An upright instrument well, a tube of 80 mm outside diameter, passes through the bottom of a small boat's 2.5 mm plastic hull and is bonded there. This part ties tube and skin together from inside, so that a pull of 200 N on the instrument, or a knock, doesn't crack the thin edge of the hole. Measured from the hull's seam, the skin's inner face lies about 102 mm down at the tube's axis and 94 mm down at 56 mm to either side, and it rises about 5 in 100 toward the bow. The joint stays damp with salt water, and 12 are needed a year.

Without help, the skin holds the tube only by its edge: π × 80 × 2.5 = 630 mm² of glue. The doubler adds a sleeve about 20 mm long round the tube, some 5,000 mm² more, and a flange on the skin.

The seat curves both across and along the hull. Printing in PA12 powder gives that shape directly, with no tool for 12 pieces.

The flange is 112 mm across. Its rim is about 13 mm thick aft, 8 mm forward and 2.4 mm at the sides, where the hull rises under it. A cone leads from it to a boss of 90 mm diameter. Only at the sides does the stiffness fall off toward the skin: fore and aft the rim ends in a step, 8 and 13 mm high on a skin of 2.5 mm, and a knock bends the skin most sharply there. A rim that followed the skin at about 2.4 mm all round would ease that.

The bore is 80.3 mm, which leaves 0.15 mm of glue all round. A 1 mm chamfer at its top holds a fillet of glue. The underside stands 0.2 mm off the skin for the same reason.

The model, in CadQuery:

```python
"""Well doubler. x runs from the stern toward the bow, with the tube's axis at 1496; z is up from the hull's seam."""

import math
import cadquery as cq

LENGTH = 2000
WALL = 2.5
TUMBLE = 3
STATIONS = 64
PLAN = [(0, 0), (10, 38), (50, 84), (150, 128), (300, 154), (600, 172), (850, 175), (1100, 170), (1390, 147), (1600, 115), (1800, 70), (1930, 35), (1985, 17), (LENGTH, 0)]
KEEL = [(0, 0), (10, 8), (50, 23), (150, 45), (300, 65), (520, 84), (750, 101), (980, 110), (1340, 110), (1500, 104), (1700, 92), (1850, 79), (1940, 66), (1980, 49), (LENGTH, 0)]
FULLNESS = [(0, 2.1), (300, 2.3), (1300, 2.3), (1800, 2.0), (LENGTH, 2.0)]
BOND = 0.2  # glue line
FORE_X = 1496
WELL_D = 80
WELL_DOUBLER = ((56, -91), (45, -80))


def sin(degrees):
    return math.sin(math.radians(degrees))


def cos(degrees):
    return math.cos(math.radians(degrees))


def tan(degrees):
    return math.tan(math.radians(degrees))


def faired(table, x):
    """A batten through a table of offsets that never overshoots them, and rounds both ends."""
    angle = lambda v: math.acos(1 - 2 * min(max(v / table[-1][0], 0), 1))
    us, ys = [angle(row[0]) for row in table], [row[1] for row in table]
    steps = [b - a for a, b in zip(us, us[1:])]
    rates = [(b - a) / h for a, b, h in zip(ys, ys[1:], steps)]
    inner = [3 * (g + h) / ((2 * h + g) / p + (h + 2 * g) / q) if p * q > 0 else 0 for p, q, g, h in zip(rates, rates[1:], steps, steps[1:])]
    slopes = [rates[0], *inner, rates[-1]]
    k = min(sum(u <= angle(x) for u in us), len(steps)) - 1
    t, h = (angle(x) - us[k]) / steps[k], steps[k]
    return (1 + 2 * t) * (1 - t) ** 2 * ys[k] + t * (1 - t) ** 2 * h * slopes[k] + t * t * (3 - 2 * t) * ys[k + 1] + t * t * (t - 1) * h * slopes[k + 1]


def offset_at(table, x, inset=0):
    """The table's line at x, moved inward square to itself."""
    return min(faired(table, x + inset * sin(a)) - inset * cos(a) for a in (range(-90, 91, 2) if inset else [0]))


def bottom_section(x, inset=0):
    """The round bilge at station x."""
    half, depth, full = offset_at(PLAN, x, inset), offset_at(KEEL, x, inset), faired(FULLNESS, x)
    points = []
    for a in (k * 180 / 16 for k in range(17)):
        reach = (abs(cos(a)) ** full + abs(sin(a)) ** full) ** (-1 / full)
        down = depth * sin(a) * reach
        points.append(cq.Vector(x, (half - down * tan(TUMBLE)) * cos(a) * reach, -down))
    ways = [cq.Vector(0, -tan(TUMBLE), way) * (depth * math.pi / 16) for way in (-1, 1)]
    bilge = cq.Edge.makeSpline(points, tangents=ways, parameters=list(range(17)), scale=False)
    return cq.Wire.assembleEdges([bilge, cq.Edge.makeLine(points[-1], points[0])])


def spaced(start, end, count):
    """Stations that close up toward both ends."""
    return [start + (end - start) * (1 - cos(180 * (k + 0.6) / (count + 0.2))) / 2 for k in range(count)]


def hull_body(inset=0):
    return cq.Solid.makeLoft([bottom_section(x, inset) for x in spaced(inset, LENGTH - inset, STATIONS)])


def turned(*profile):
    """A solid of revolution about z from (radius, z) corners."""
    return cq.Workplane("XZ").polyline(profile).close().revolve(360, (0, 0, 0), (0, 1, 0))


def doubler(x, bore, rim, boss):
    """Bonded to the skin round a tube that passes through it."""
    low = -offset_at(KEEL, x) - 10
    return (
        turned((bore / 2, low), (rim[0], low), rim, (boss[0], boss[1] - 6), boss, (bore / 2 + 1, boss[1]), (bore / 2, boss[1] - 1))
        .translate((x, 0, 0))
        .intersect(cq.Workplane(obj=hull_body(WALL + BOND)))
    )


result = doubler(FORE_X, WELL_D + 1.5 * BOND, *WELL_DOUBLER)
```
